Two of these on each microphone, 400,000 a year, let a singer set voice level and echo by feel, each moving a potentiometer's lever 3.5 mm either way against about 1 N. Taking the board's face under the mid-travel lever as datum, the lever is 1.2 mm wide, 3 mm long in the direction of travel and ends 12 mm up, above a housing 4 mm high; the finger reaches it through a slot 12.6 x 5.6 mm in a panel of 35.5 mm inner and 37.5 mm outer radius, whose axis lies 24 mm below the board's face and 9.2 mm to one side. Behind the panel there is room for 14.5 mm along the travel and 4.4 mm across, each way from the datum, and the slot must never show an opening into the case.

The slot sets the length. To hide 12.6 mm of slot through 7 mm of travel, the skirt must exceed 19.6 mm; at 20.5 mm it still reaches 0.45 mm past the slot's end at either stop. It is 7.2 mm wide and 1 mm thick, and curves with the panel, 0.5 mm behind it.

The grip is a 5.1 mm round, which leaves about 0.2 mm to the slot's sides. Its top is 14.3 mm above the board and dished by 0.4 mm, so a fingertip finds it.

The socket takes 5.5 mm of the lever. Two small ribs inside leave 1.0 mm for a lever of 1.2 mm, so they crush by 0.1 mm each and hold it without glue or rattle.

I mould it in ABS, metallise it and lacquer it blue. It is parted along the back of the skirt. The skirt is the same at both ends, so one mould serves both sides: the knob is turned end for end.

The part in OpenSCAD (millimetres):

```openscad
// Slider knob. Origin: on the board's face under the right-hand lever. Turned end for end, it is the left knob.

$fn = 96;

WALL = 2;
PLAY = 0.2;  // running play between mouldings
SEAM = 0.1;  // gap at joints that show
DRAFT = 0.6;
DRUM_R = 37.5;
TOP_Z = 30.75;
PANEL_R = DRUM_R - WALL;  // inside
WEB_T = 1;
SLOT_X = 9.2;
SLOT_W = 5.6;
KNOB_Y = -38.3;
SKIRT_L = 20.5;
SKIRT_W = 7.2;
SKIRT_R = PANEL_R - 0.5;
SOCKET_Y = -30.5;
CRUSH = 0.1;  // how far each rib in a knob stands into its lever
BOARD_Y = -24;
LEVER_L = 3;
LEVER_W = 1.2;
LEVER_H = 12;

// Stands its children at y, with x to the right and z up; they extrude toward the front.
module facing(y) {
    translate([0, y, 0]) rotate([90, 0, 0]) children();
}

// A tube about the drum's axis, to trim what follows the panel.
module curved(outer, inner) {
    translate([-SLOT_X, -BOARD_Y, -TOP_Z])
        linear_extrude(2 * TOP_Z)
            difference() {
                circle(outer, $fn = 480);
                circle(inner, $fn = 480);
            }
}

module skirt() {
    intersection() {
        facing(0)
            linear_extrude(DRUM_R)
                offset(r = 1) offset(delta = -1)
                    square([SKIRT_W, SKIRT_L], center = true);
        curved(SKIRT_R, SKIRT_R - WEB_T);
    }
}

// The grip widens from its front face back to the skirt
module grip() {
    r = SLOT_W / 2 - PLAY - 0.05;
    length = SOCKET_Y - KNOB_Y;
    fillet = 0.3;
    fillet_x = r + fillet * tan(DRAFT) - fillet / cos(DRAFT);
    steps = 16;

    intersection() {
        translate([0, KNOB_Y - BOARD_Y, 0])
            rotate([-90, 0, 0])
                rotate_extrude()
                    polygon(concat(
                        [[0, 0]],
                        [for (i = [0 : steps])
                            let (a = -90 + (90 - DRAFT) * i / steps)
                            [fillet_x + fillet * cos(a), fillet + fillet * sin(a)]],
                        [[r + length * tan(DRAFT), length], [0, length]]
                    ));
        curved(2 * DRUM_R, SKIRT_R - WEB_T / 2);
    }
}

module dish() {
    translate([0, KNOB_Y - BOARD_Y - 4.6, 0]) sphere(5, $fn = 192);
}

module knob() {
    difference() {
        union() {
            skirt();
            grip();
        }
        dish();
    }
}

module socket() {
    depth = WALL * 3;

    intersection() {
        facing(SOCKET_Y - BOARD_Y)
            hull()
                for (x = [-1, 1], y = [-1, 1])
                    translate([x * (LEVER_W + PLAY) / 2, y * (LEVER_L + SEAM) / 2, 0])
                        cylinder(h = depth, r1 = WEB_T, r2 = WEB_T + depth * tan(DRAFT));
        curved(SKIRT_R - WEB_T / 2, WALL);
    }
}

module ribs() {
    for (side = [-1, 1])
        translate([side * (LEVER_W + 1 - 2 * CRUSH) / 2, 0]) circle(0.5);
}

module lever_hole() {
    facing(0)
        linear_extrude(LEVER_H)
            difference() {
                square([LEVER_W + PLAY, LEVER_L + SEAM], center = true);
                ribs();
            }
}

difference() {
    union() {
        knob();
        socket();
    }
    lever_hole();
}
```
